The tug's electronics need a housing at the rear, open to the front for a separate lid. 300 a year; dry, dusty halls.

Datum is the middle of the box's back; left and right are the tug's.
- Two hangers behind: M5 screws 150 mm to each side, 53 up and 109 down.
- A panel of 450 × 200 mm on M4 standoffs, 210 to each side, 85 up and down. Its parts reach 105 mm from the back, with leads beyond them.
- On top, two 22 mm buttons, 168 and 90 right; in the right side a 22 mm key switch at mid-height. All are 75 ahead of the back.
- In the floor, 75 ahead: five M20 sockets at 155, 115, 75 and 30 right and 10 left. 35 ahead: nine M16 sockets, every 24 mm from 183 right.

The contents weigh about 3 kg. The rear posts leave 522 mm between them, and stand 51 mm behind the box's back. Only the box's sides are easy to reach with a driver.

One laser blank of 1.2 mm DC01, folded up on four sides, gives a deep pan with no separate walls. It is 496 × 246 mm and 148 deep. The width takes the 450 mm panel and keeps the box 13 mm inside each post. As the posts stand behind it, the key switch and a driver have free room at its sides. The depth leaves about 43 mm in front of the tallest part for leads.

The sockets set the pattern in the floor. The M16 holes are 16.4 mm at a pitch of 24, which leaves 7.6 mm of sheet between them, and they stand in a second row nearer the back. With all sockets facing down, dust doesn't settle in them.

Sheet this thin holds no useful thread. The hangers get M5 clinch nuts in the back, the panel gets pressed-in standoffs, and the lid gets two M4 clinch nuts in each side, 11 mm behind the rim, where a driver reaches them. The box is powder-coated, with its threads masked.

Folding leaves the four corners open: each has a slit of 0.3 mm along its height and a notch of 2.4 mm at the back, which would let dust in. All four are therefore filled from inside with polyurethane seam sealant after coating, before the panel goes in. It is wiped flush outside, so that the lid still slips over the rim.

The part in OpenSCAD (millimetres):

```openscad
// Control box. Its back lies on z = 0, and +y is up.

$fn = 96;

SIDES = [-1, 1];
CLINCH_HOLE_4 = 5.4;
CLINCH_HOLE_5 = 6.4;
STANDOFF_HOLE_4 = 7.1;
REAR_Z = [660, 770];
BOX_T = 1.2;
BOX_W = 496;
BOX_H = 246;
BOX_D = 148;
BOX_BACK = 865;
BOX_Z = 743;
LID_SCREW_Z = 80;
LID_SCREW_IN = 11;
FITTING_Y = 790;
BUTTON_X = [-168, -90];
BUTTON_D = 22;
BIG = 20;
SMALL = 16;
SENSOR_LEADS = ["sounder", "marker", "lift", "obstacle", "right bumper", "left bumper", "radio", "tower", "steering"];
OUTLETS = [  // keyed sockets under the box: name, size and place
    ["battery", BIG, -155, FITTING_Y],
    ["guide", BIG, -115, FITTING_Y],
    ["stop", BIG, -75, FITTING_Y],
    ["right", BIG, -30, FITTING_Y],
    ["left", BIG, 10, FITTING_Y],
    for (k = [0 : len(SENSOR_LEADS) - 1]) [SENSOR_LEADS[k], SMALL, -183 + 24 * k, FITTING_Y + 40]
];
HANGER_SCREW_X = 150;
HANGER_SCREW_Z = 81;
HANGER_Z = (REAR_Z[0] + REAR_Z[1]) / 2;
PANEL_HOLES = [420, 170];
eps = 0.01;

// Rotations that turn +z to each way.
TO_Z = [0, 0, 0];
TO_X = [0, 90, 0];
TO_Y = [-90, 0, 0];
TO_MINUS_Y = [90, 0, 0];

// Holes from each start along one way.
module holes(d, starts, way, depth) {
    for (start = starts)
        translate(start) rotate(way) translate([0, 0, -eps])
            cylinder(d = d, h = depth + 2 * eps);
}

// A rectangle standing on y = 0, with its two lower corners rounded.
module trough(across, depth, r) {
    hull() {
        for (s = SIDES)
            translate([s * (across / 2 - r), r]) circle(r);
        translate([-across / 2, depth / 2]) square([across, depth / 2]);
    }
}

// A block with its four lower edges rounded.
module tub(w, h, depth, r) {
    intersection() {
        rotate([90, 0, 0])
            linear_extrude(h + 2, center = true) trough(w, depth, r);
        rotate([90, 0, 90])
            linear_extrude(w + 2, center = true) trough(h, depth, r);
    }
}

// A square cut of one size into each corner, up to a height.
module corner_cuts(w, h, size, top) {
    for (i = SIDES, j = SIDES)
        translate([i * (w / 2 - size / 2 + 0.5), j * (h / 2 - size / 2 + 0.5), top / 2 - 0.5])
            cube([size + 1, size + 1, top + 1], center = true);
}

// A sheet with four sides folded up along z at a radius of one thickness; the sides meet corner to corner.
module pan(w, h, depth, t) {
    difference() {
        tub(w, h, depth, 2 * t);
        translate([0, 0, t]) tub(w - 2 * t, h - 2 * t, depth, t);
        corner_cuts(w, h, 2 * t, 2 * t);
        corner_cuts(w, h, t + 0.2, depth + 1);
    }
}

HANGER_SCREWS = [for (s = SIDES, k = SIDES) [s * HANGER_SCREW_X, HANGER_Z + k * HANGER_SCREW_Z - BOX_Z, 0]];
PANEL_SCREWS = [for (s = SIDES, k = SIDES) [s * PANEL_HOLES[0] / 2, k * PANEL_HOLES[1] / 2, 0]];
FITTING_IN = BOX_BACK - FITTING_Y;

t = BOX_T;
w = BOX_W / 2;
h = BOX_H / 2;

difference() {
    pan(BOX_W, BOX_H, BOX_D, t);  // its four corners are filled with seam sealant after coating
    holes(CLINCH_HOLE_5, HANGER_SCREWS, TO_Z, t);
    holes(STANDOFF_HOLE_4, PANEL_SCREWS, TO_Z, t);
    for (o = OUTLETS)
        holes(o[1] + 0.4, [[o[2], -h, BOX_BACK - o[3]]], TO_Y, t);
    holes(BUTTON_D + 0.4, [for (x = BUTTON_X) [x, h, FITTING_IN]], TO_MINUS_Y, t);  // IEC 60947-5-1 hole for 22 mm devices
    holes(BUTTON_D + 0.4, [[-w, 0, FITTING_IN]], TO_X, t);
    for (s = SIDES)
        holes(CLINCH_HOLE_4, [for (k = SIDES) [s * w, k * LID_SCREW_Z, BOX_D - LID_SCREW_IN]], -s * TO_X, t);
}
```
